In a six-cell starter battery this piece joins the three positive plates of one cell and carries 50 A over the partition to the next cell, at 3 A/mm² or less. From the centre of its underside, with x toward the partition, the plate tabs (7 mm wide, 1 mm thick) enter 2 mm deep at x = 0 and ±4.57 mm, the outer two leaning outward by 0.25°. The cell is 16.5 mm long here, and the opposite strap's centre line lies 14 mm to the side. The partition is centred at x = 8.95 mm, 1.2 mm thick and 12.5 mm high; a 2 mm steel comb lies on it while this piece is fused to its neighbour at its centre plane. A resin pocket 14 x 9.4 mm, with its roof at 19 mm, must enclose the joint. 1.5 million are needed yearly.

Casting the strap straight onto the tabs in an open mould makes three joints at once. The bar is 16 x 10 x 4.2 mm: it clears the cell by about 0.2 mm at each end, stays 4 mm from an equal strap opposite, and carries 50 / 41 = 1.2 A/mm². Its sides have 2° of draft.

A straight upright, 4.2 x 7.4 mm, stands at x = 5 mm, about 1.2 mm clear of the partition. Its top is melted down against the comb into a link that starts at 14.5 mm and ends at the partition's centre plane. The link's 7.4 x 3.6 mm section carries 1.9 A/mm². Its top at 18.1 mm leaves 0.9 mm of resin under the pocket's roof, and at least 0.8 mm remains at each side.

Brass CC754S is listed, which suits a dry build only. In acid the strap must be a lead-tin alloy, which also fuses at far lower heat beside the plastic.

The model, in OpenSCAD:

```openscad
// Positive strap.

$fn = 96;

WALL = 2;
DRAFT = 1;
PITCH = 17.9;
RIM_Z = 70.5;
DEEP_DRAFT = 0.5;
POSITIVES = 3;  // in each cell
NEGATIVES = 4;
PLATE_H = 52;
NEG_T = 1;
POS_GRID_T = 1;
NEG_TAPER = DEEP_DRAFT / NEGATIVES;  // on each face: 0.23 more paste at the top takes up the cell's draft
WINDOW_R = 0.5;
TAB_W = 7;
TAB_TOP = 60;
MAT_T = 1;
POS_Z = WALL + MAT_T;  // the positives stand in the folds of their mats
STACK = 14;  // between the cell's ribs, at the floor
PLATE_PITCH = (STACK - NEG_T) / (2 * POSITIVES);
POS_AT = [1 - POSITIVES : 2 : POSITIVES - 1];  // places, from the stack's middle
STRAP_Z = 58;
STRAP_T = 4.2;
STRAP_W = 10;
CAST_DRAFT = 2;
STRAP_L = 16;  // runs 2.9 past the outer tabs
UPRIGHT_X = 5;
UPRIGHT_T = 4.2;
LINK_W = 7.4;
LINK_T = 3.6;
LINK_Z = RIM_Z + 2;  // a steel burning comb lies between the rim and the links while they are fused
eps = 0.01;

// A block with round corners, of this size at z0, that narrows toward z1.
module block(length, width, radius, z0, z1, x = 0, taper = DRAFT) {
    h = z1 - z0;
    translate([x, 0, z0])
        hull()
            for (i = [-1, 1], j = [-1, 1])
                translate([i * (length / 2 - radius), j * (width / 2 - radius), 0])
                    cylinder(h = h, r1 = radius, r2 = radius - h * tan(taper));
}

// A positive grid's tab, drawn from the plate's foot.
module tab() {
    top = TAB_TOP - POS_Z;
    linear_extrude(POS_GRID_T, center = true)
        hull() {
            translate([-TAB_W / 2, PLATE_H])
                square([TAB_W, 1]);
            for (i = [-1, 1])
                translate([i * (TAB_W / 2 - WINDOW_R), top - WINDOW_R])
                    circle(WINDOW_R);
        }
}

// Where a plate stands in its cell. The faces on both sides of each mat are parallel.
module plate_place(at, z) {
    translate([at * PLATE_PITCH, 0, z])
        rotate([0, at * NEG_TAPER, 0])
            rotate([90, 0, 90])
                children();
}

module tabs_under_strap() {
    for (at = POS_AT)
        plate_place(at, POS_Z - STRAP_Z)
            tab();
}

module strap_bar() {
    block(STRAP_L, STRAP_W, 0.6, 0, STRAP_T, taper = CAST_DRAFT);
}

// A strap as it is cast, with a straight upright near its +x end.
module upright_strap(top) {
    strap_bar();
    block(UPRIGHT_T, LINK_W, 0.6, STRAP_T - eps, top, UPRIGHT_X);
}

// The upright's top is melted down in the burning comb, and meets its neighbour over the partition.
module link_strap() {
    link_l = (PITCH + UPRIGHT_T) / 2 - UPRIGHT_X;
    upright_strap(LINK_Z - STRAP_Z + eps);
    translate([PITCH / 2 - link_l, -LINK_W / 2, LINK_Z - STRAP_Z])
        cube([link_l, LINK_W, LINK_T]);
}

difference() {
    link_strap();
    tabs_under_strap();
}
```
